- Closes a power plug's cable leg: covers the live crimp, seats the cable seal and closes the clamp.
- Datum: the plug's shoulder, z = 39.5, where the nut stops; cable downwards.
- Plug's spigot: M19 × 1 thread, z 30.5 to 35.9; above it an O-ring, 1.5 thick on a 17 groove, centred at z = 37.
- Clamp: 17.2 outside at its foot, widening evenly to 17.6 at its top, standing on the spigot's end and reaching down to z = 5.8. Its fingers must be closed by 0.5 a side.
- Seal: 16.5 outside, 4.6 long, directly under the clamp.
- Cable: up to 14.3. With the thickest, the nut stops 1 mm short and must still seal.
- Room: down to z = −8.5.
- Tightened by hand; 100 N sideways on the cable.
- IP67, 1,000 V, −40 to 125 °C, V-0; 100,000 a year.

Every working face inside is reached from the top, so I let the bore narrow one way and mould the nut in glass-filled PA6 V0 on a core that unscrews.

From the top: a 19.3 mouth squeezes the O-ring by about 22%, with a flared lead so that the ring is not cut. The mouth is long enough to keep the ring sealed when the nut stands 1 mm short. Then come 6.5 mm of M19 × 1 thread and a 17.9 bore for the clamp. At z = 7.2 a cone 1.4 long narrows to 16.2, which closes the fingers by 0.5 mm a side. Below it is the seal's seat, ending in a ledge with a 15.2 hole that passes the cable.

Outside the nut is 23 across and 39.5 long, tapering at the tail. Twenty-four narrow flutes in six groups give grip, and run out along the mould's pull.

The part in CadQuery (millimetres):

```python
"""Sealing nut."""

from math import radians, tan
import cadquery as cq

DRAFT = 0.5
SLOPE = tan(radians(DRAFT))
EDGE = 0.3
SPIGOT_D = 19
NUT_D = 23
NUT_L = 39.5
NUT_COLLAR = 0.7
NUT_CHAMFER = 0.4
TAIL_D = 20.5
TAIL_L = 5.5
TAPER_L = 5
FLUTE_GROUPS, FLUTES, FLUTE_W, FLUTE_ANGLE, FLUTE_FLOOR = 6, 4, 0.7, 8.5, 10.9  # the flutes widen by their draft
NUT_MOUTH_D, NUT_MOUTH_L, NUT_LEAD_D, NUT_LEAD_L, NUT_THREAD_L, NUT_BORE = 19.3, 3.7, 20.3, 1, 6.5, 17.9
CABLE_HOLE, LAND_D, LAND_Z, CONE_L = 15.2, 16.2, 1.2, 1.4
SEAL_L = 4.6
CLAMP_Z = LAND_Z + SEAL_L


def turned(*points):
    """A solid turned about Z from a half profile with these corners."""
    return cq.Workplane("XZ").polyline(points).close().revolve(360, (0, 0, 0), (0, 1, 0))


def nut_flutes():
    """Groups of grip flutes, which run from the nut's collar out into its taper."""
    wide = FLUTE_W + 2 * SLOPE * NUT_L
    flute = (
        cq.Workplane("XY", origin=(FLUTE_FLOOR + FLUTE_W / 2, 0, NUT_L - NUT_COLLAR))
        .rect(FLUTE_W, FLUTE_W)
        .workplane(offset=-NUT_L)
        .rect(wide, wide)
        .loft(ruled=True)
    )
    angles = [
        90 + group * 360 / FLUTE_GROUPS + (i - (FLUTES - 1) / 2) * FLUTE_ANGLE
        for group in range(FLUTE_GROUPS)
        for i in range(FLUTES)
    ]
    flutes = [flute.rotate((0, 0, 0), (0, 0, 1), angle).val() for angle in angles]
    return cq.Workplane(obj=cq.Compound.makeCompound(flutes))


grip, thread_top = TAIL_L + TAPER_L, NUT_L - NUT_MOUTH_L
thread_end, mouth, collar = thread_top - NUT_THREAD_L, NUT_MOUTH_D / 2, NUT_D / 2 - NUT_CHAMFER

body = turned(
    (0, 0),
    (TAIL_D / 2 - 2 * SLOPE * TAIL_L, 0),
    (TAIL_D / 2, TAIL_L),
    (NUT_D / 2 - SLOPE * (NUT_L - grip), grip),
    (NUT_D / 2, NUT_L - NUT_COLLAR - NUT_CHAMFER),
    (collar, NUT_L - NUT_COLLAR),
    (collar, NUT_L),
    (0, NUT_L),
)
# The rings at both ends of the taper have their centres on the axis
rings = cq.selectors.BoxSelector((-1, -1, TAIL_L - 1), (1, 1, grip + 1))
body = body.edges(rings).fillet(TAPER_L)
body = body.edges("<Z").fillet(EDGE)

# Seal land, cone, thread and O-ring bore
bore = turned(
    (0, 0),
    (CABLE_HOLE / 2 + EDGE, 0),
    (CABLE_HOLE / 2, LAND_Z),
    (LAND_D / 2 - SLOPE * SEAL_L, LAND_Z),
    (LAND_D / 2, CLAMP_Z),
    (NUT_BORE / 2 - SLOPE * (thread_end - CLAMP_Z), CLAMP_Z + CONE_L),
    (NUT_BORE / 2, thread_end),
    (SPIGOT_D / 2, thread_end),
    (SPIGOT_D / 2, thread_top),
    (mouth, thread_top),
    (mouth + SLOPE * NUT_MOUTH_L, NUT_L - NUT_LEAD_L),
    (NUT_LEAD_D / 2, NUT_L),
    (0, NUT_L),
)

result = body.cut(bore).cut(nut_flutes())
```
